- Gives a glass bottle's mouth an edge that cuts off the last drop and drains it back inward.
- Datum: the flat glass rim, heights from there.
- Sits on a round glass lip, 38 ± 0.2 mm across, with a 0.5 mm 45° bevel at the top. The lip's underside starts 1.7 mm down and runs in at 30° off the axis to a 37 mm groove. A ledge lies 4.2 mm down.
- A screw cap closes over it: ceiling 2 mm above the rim, thread crests leaving 42.4 mm, and a stop rib on the rim out to 35.6 mm diameter.
- Pressed on by machine, or by hand as a spare, without glue; peeled off by a thumbnail when worn.
- Must stay on in steam at 121 °C, where the glass hardly grows. Also meets ethanol and dilute bleach.
- 500,000 a year, plus spares.

Water does not wet polypropylene, and the material stands the steam, so the ring is injection moulded in PP.

The bore is 37.3 mm, so the lip stretches it by 0.35 mm a side. At 121 °C the PP grows by about 19 mm × 100 K × 0.00015 = 0.28 mm, which leaves a little grip. On the smallest lip that grip is gone, and a 0.15 mm bead under the lip keeps the ring on.

The bead bears on the sloping underside and draws the nose down onto the bevel. The pouring edge has a 0.2 mm land, and the face behind it falls 0.55 mm inward to drain onto the rim.

Fitted, the ring is 41 mm across and clears the cap's thread by 0.7 mm a side. The foot stops 1 mm above the ledge, so a thumbnail gets under it. Bead and nose are ramped, so the warm ring strips off its core.

The part in CadQuery (millimetres):

```python
"""Pouring ring. Its foot is at z = 0 and the glass rim at z = 3.2; HEIGHT, CATCH_Z and RING_Z count from the bottle's base."""

import math
import cadquery as cq

HEIGHT = 100
LIP_D = 38  # held to +-0.2 by the neck mould
LIP_R = 0.8
BEVEL = 0.5  # the ring seats on it
CATCH_Z = 98.3  # the lip's underside begins here
CATCH_SLOPE = 30  # degrees off the axis, so that the ring peels off
RING_H = 4
RING_Z = 96.8  # its foot hangs free
RING_WALL = 0.7
RING_STRETCH = 0.35  # a side; the PP outgrows the glass by 0.28 at most at 121 C
RING_BEAD = 0.15  # bears on the lip's underside, and draws the ring down onto the bevel
NOSE = 0.25  # step from the pouring face down to the rim
POUR_D = 40.3  # 41 when fitted, inside the crests of the cap's thread
DRIP_EDGE = 0.2  # land of the pouring edge
RING_BORE = LIP_D - 2 * RING_STRETCH
RING_CREST = CATCH_Z - RING_Z - RING_BEAD / math.tan(math.radians(CATCH_SLOPE))  # of the bead, above the foot


def half_section(points):
    """A sketch in the XZ plane through the points, with their corners rounded."""
    outline = [p[:2] for p in points]
    section = cq.Sketch().polygon(outline + outline[:1])
    for r, z, radius in (p for p in points if len(p) == 3):
        section = section.vertices(cq.selectors.NearestToPointSelector((r, z, 0))).fillet(radius).reset()
    return cq.Workplane("XZ").placeSketch(section)


inner, outer = RING_BORE / 2, RING_BORE / 2 + RING_WALL
rim = HEIGHT - RING_Z
ring = half_section([
    (inner, 0), (outer - 0.05, 0), (outer, rim - BEVEL, 1),  # foot and drafted wall
    (POUR_D / 2, RING_H - DRIP_EDGE), (POUR_D / 2, RING_H),  # pouring edge
    (inner - BEVEL, rim + NOSE), (inner - BEVEL, rim),  # the pouring face drains back onto the rim
    (inner, rim - BEVEL, LIP_R), (inner, CATCH_Z - RING_Z, LIP_R),  # the bore hugs the glass lip
    (inner - RING_BEAD, RING_CREST),  # bead, with its lead-in below
]).revolve(360, (0, 0, 0), (0, 1, 0))

result = ring
```
